The sliding conductor of a vacuum interrupter carries 630 A, 20 kA for 4 s and 1,200 N of thrust. From the contact's seat at z = 0: the contact has a socket 12 mm across and 2 mm deep; a steel cup with a 22.2 mm hole is brazed on, facing z = 5 mm over foil; the push rod and its lead seat at z = 92.6 mm, with an M10 thread engaging 15 mm at 30 N m. A plastic guide of 22.15 mm bore ends at z = 87.6 mm when closed. Its two opposite keys, 3.94 mm wide with tips 19.3 mm apart, reach from z = 58.6 to 83.6 mm. The stem moves 15 mm outward, and 3 mm inward as contacts wear, which must be visible. A spanner counter-holds the open stem. 30,000 a year, brazed at 880 °C.

Oxygen-free copper, 22 mm across, runs in the guide. It is cold headed to form a shoulder 30 mm across and 5 mm high, which seats contact and cup, then turned at both ends. An 11.9 mm spigot centres the contact.

The outer end is threaded M10 to 18 mm, blind to keep the vacuum. Two flats 19 mm apart and 9 mm long take a plain spanner; with the contacts 12 mm open, 17 mm of stem stands clear of the guide. Beside flats and thread 280 mm² remains, which the 20 kA warms by about 140 K.

A keyway 4 mm wide runs on from each flat, equally deep, so both can be milled in one set-up. Full depth reaches 49 mm from the tip: with the stem 15 mm out, the keys' lower ends still fit.

A groove 0.15 mm deep has its upper edge 3 mm above the guide and sinks level with it when the contacts are worn out.

CAD program (CadQuery, mm):

```python
"""Moving stem."""

from math import radians, tan
import cadquery as cq

ENVELOPE_L = 136
CAP_H = 5
CAP_T, CAP_SINK = 1, 4  # sheet, and depth of the floor under the rim
STEM_D, STEM_PROUD, STEM_CHAMFER = 22, 5, 0.5
STEM_FLATS, FLATS_L, FLATS_R = 19, 9, 3  # a plain 19 spanner fits while the contacts are open
KEYWAY_W, KEYWAY_R = 4, 10  # a keyway runs on from each flat, as deep as the flat
THREAD_D, THREAD_PITCH, MOUTH_D = 10, 1.5, 12
THREAD_L, DRILL_L, DRILL_ANGLE = 18, 23, 140
DRILL_D = THREAD_D - THREAD_PITCH
WEAR, MARK_W, MARK_DEPTH = 3, 0.5, 0.15  # the mark reaches the guide when the contacts are worn out
COLLAR_D, COLLAR_H = 30, 5  # foot of the fixed stem, shoulder of the moving one
SOCKET_D = 12
SOCKET_DEPTH = 2
BRAZE_PLAY = 0.1
SPIGOT_D = SOCKET_D - BRAZE_PLAY
SPIGOT_H = SOCKET_DEPTH
GAP, GAP_TOLERANCE, OVERSHOOT = 12, 1, 2  # the switch stops the stem at GAP
TRAVEL = GAP + GAP_TOLERANCE + OVERSHOOT
BELLOWS_L = 69
SHIELD_T = 0.6
KEY_RING_T = 1.5
FLANGE_H = 3
BOSS_H = 6.5
GUIDE_H = FLANGE_H + BOSS_H
KEY_L = 22
KEY_NOSE = 3
BRAZE_T = 0.1
WIRE_T = 0.4
Z_FLOOR = COLLAR_H + BRAZE_T + CAP_T
Z_FIXED_CAP = Z_FLOOR - CAP_T - CAP_SINK + CAP_H
Z_ENVELOPE = Z_FIXED_CAP + BRAZE_T
Z_MOVING_CAP = Z_ENVELOPE + ENVELOPE_L + BRAZE_T
Z_GUIDE = Z_MOVING_CAP + CAP_H - CAP_SINK
Z_ROOF = Z_GUIDE - CAP_T
Z_KEY_RING = Z_ROOF - BRAZE_T
Z_CUFF = Z_KEY_RING - KEY_RING_T - WIRE_T
Z_BELLOWS = Z_CUFF - BELLOWS_L
Z_WELL = Z_BELLOWS - WIRE_T
Z_SHOULDER = Z_WELL - SHIELD_T - BRAZE_T
Z_MOVING_STEM = Z_SHOULDER - COLLAR_H
Z_TIP = Z_GUIDE + GUIDE_H + STEM_PROUD
MOVING_L = Z_TIP - Z_MOVING_STEM
KEYWAY_L = FLATS_L + KEY_L + KEY_NOSE + TRAVEL


def terminal_hole():
    """The tapped M10 hole of a terminal, from z = 0 downward."""
    mouth, thread, drill = MOUTH_D / 2, THREAD_D / 2, DRILL_D / 2
    point = DRILL_L + drill / tan(radians(DRILL_ANGLE / 2))
    return (
        cq.Workplane("XZ")
        .polyline([(0, 0), (0, -point), (drill, -DRILL_L), (drill, -THREAD_L), (thread, -THREAD_L),
                   (thread, thread - mouth), (mouth, 0)])
        .close()
        .revolve(360, (0, 0), (0, 1))
    )


stem = (
    cq.Workplane("XZ")
    .polyline([
        (0, -SPIGOT_H),
        (SPIGOT_D / 2 - STEM_CHAMFER, -SPIGOT_H),
        (SPIGOT_D / 2, -SPIGOT_H + STEM_CHAMFER),
        (SPIGOT_D / 2, 0),
        (COLLAR_D / 2, 0),
        (COLLAR_D / 2, COLLAR_H),
        (STEM_D / 2, COLLAR_H),
        (STEM_D / 2, MOVING_L - STEM_CHAMFER),
        (STEM_D / 2 - STEM_CHAMFER, MOVING_L),
        (0, MOVING_L),
    ])
    .close()
    .revolve(360, (0, 0), (0, 1))
    .cut(terminal_hole().translate((0, 0, MOVING_L)))
)

mark = (  # wear mark
    cq.Workplane("XY", origin=(0, 0, MOVING_L - STEM_PROUD + WEAR))
    .circle(STEM_D)
    .circle(STEM_D / 2 - MARK_DEPTH)
    .extrude(-MARK_W)
)
stem = stem.cut(mark)

for length, run_out, width in (FLATS_L, FLATS_R, STEM_D), (KEYWAY_L, KEYWAY_R, KEYWAY_W):
    side = STEM_FLATS / 2 + run_out
    slots = (
        cq.Workplane("YZ")
        .pushPoints([(side, MOVING_L), (-side, MOVING_L)])
        .slot2D(2 * length + 2 * run_out, 2 * run_out, 90)
        .extrude(width / 2, both=True)
    )
    stem = stem.cut(slots)

result = stem
```
